On a welding robot's lower arm an 18 mm welding lead runs straight along a flat, painted aluminium cover, held by steel saddle clamps. The lead's centre line must lie 13 mm off the cover, but a clamp holds it only 10 mm above its own foot. Please design the packing that goes under the clamp.

Take the clamp's centre as datum. Its foot is 58 mm across the lead and 18 mm along it. Two M5 screws, 21 mm to each side of the lead, pass the foot and the packing into threads in the cover. The arm swings at 210 degrees a second, so the lead tugs at the clamp in every cycle. Spatter falls on it. Each robot has two, so 3,000 a year.

The missing height is 13 - 10 = 3 mm, which is a stock sheet thickness, so the packing is a flat laser-cut plate with no machined face.

It is 60 x 34 mm with 3 mm corners. That reaches past the clamp's foot on every side and spreads its pressure over more of the cover's paint. Two slots, 5.5 mm wide and 26 long, pass the M5 screws at 21 mm to each side. They leave 4 mm of metal at their ends and about 6 mm beside them.

I chose 5052 aluminium because it matches the cover it lies on and adds little weight to a moving arm. It is painted.

CAD program (build123d, mm):

```python
"""Clamp plate."""

import math
from build123d import *

SHOULDER_OUT, SHOULDER_HIGH = 160, 430
FLOOR = Location()
ARM = Pos(SHOULDER_OUT, 0, SHOULDER_HIGH)  # on the shoulder axis, about which the arm swings; the arm lies along -x
NEAR = Rot(90, 0, 0)
CLEARANCE = {3: 3.4, 4: 4.5, 5: 5.5, 6: 6.6, 8: 9, 10: 11, 16: 18}


def side(y):
    """A sketch plane seen from -y: x, z."""
    return Pos(0, y, 0) * NEAR


def outline(corners, radius=0):
    """A face from corners (u, v) or (u, v, own radius)."""
    if sum(a[0] * b[1] - a[1] * b[0] for a, b in zip(corners, corners[1:] + corners[:1])) < 0:
        corners = corners[::-1]
    points, ends = [Vector(c[0], c[1]) for c in corners], []
    for k, p in enumerate(points):
        a, b = (points[k - 1] - p).normalized(), (points[(k + 1) % len(points)] - p).normalized()
        r, half = corners[k][2] if len(corners[k]) > 2 else radius, math.acos(a.dot(b)) / 2
        reach = r / math.tan(half)
        ends.append((p + a * reach, p + (a + b).normalized() * (r / math.sin(half) - r), p + b * reach))
    edges = []
    for k, (start, middle, end) in enumerate(ends):
        edges += [Edge.make_three_point_arc(start, middle, end)] if (end - start).length > 1e-6 else []
        edges.append(Edge.make_line(end, ends[(k + 1) % len(ends)][0]))
    return Face(Wire(edges))


def patch(u0, u1, v0, v1, radius=0):
    return outline([(u0, v0), (u1, v0), (u1, v1), (u0, v1)], radius)


def prism(face, plane, height, draft=0, edge=0):
    """An extrusion off a sketch plane, either way, with draft and a rounded far edge."""
    solid = Solid.extrude_taper(face, (0, 0, abs(height)), draft) if draft else Solid.extrude(face, (0, 0, abs(height)))
    if edge:
        solid = solid.fillet(edge, solid.faces().sort_by(Axis.Z)[-1].edges())
    return (solid if height > 0 else solid.mirror(Plane.XY)).moved(plane)


def rod(plane, diameter, z0, z1):
    return Solid.make_cylinder(diameter / 2, abs(z1 - z0)).moved(plane * Pos(0, 0, min(z0, z1)))


def cut(*tools):
    add(list(tools), mode=Mode.SUBTRACT)


ARM_COVER_FACE = -176
ARM_COVER_THICK = 5
CLAMP_PLATE_THICK = 3
CLAMP_HOLES = 21
CLAMP_PLATES_AT = [ARM * side(ARM_COVER_FACE - ARM_COVER_THICK) * Pos(x, -36) * Rot(0, 0, 90) for x in (-170, -395)]


def flat(face, thick, frame, *screw_sets, tapped_sets=(), windows=()):
    """A laser-cut plate that lies on its frame, with clearance holes, tapped holes and windows."""
    with BuildPart() as p:
        add(prism(face, FLOOR, thick))
        for screws, sizes in [*((s, CLEARANCE[s.size]) for s in screw_sets), *((s, s.size) for s in tapped_sets)]:
            cut(*(rod(frame.inverse() * at, sizes, 5, -30) for at in screws.places))
        for window in windows:
            cut(prism(window, FLOOR, thick))
    return p.part


slots = [patch(u - 2.75, u + 2.75, -13, 13, 2.7) for u in (CLAMP_HOLES, -CLAMP_HOLES)]

result = flat(patch(-30, 30, -17, 17, 3), CLAMP_PLATE_THICK, CLAMP_PLATES_AT[0], windows=slots)
```
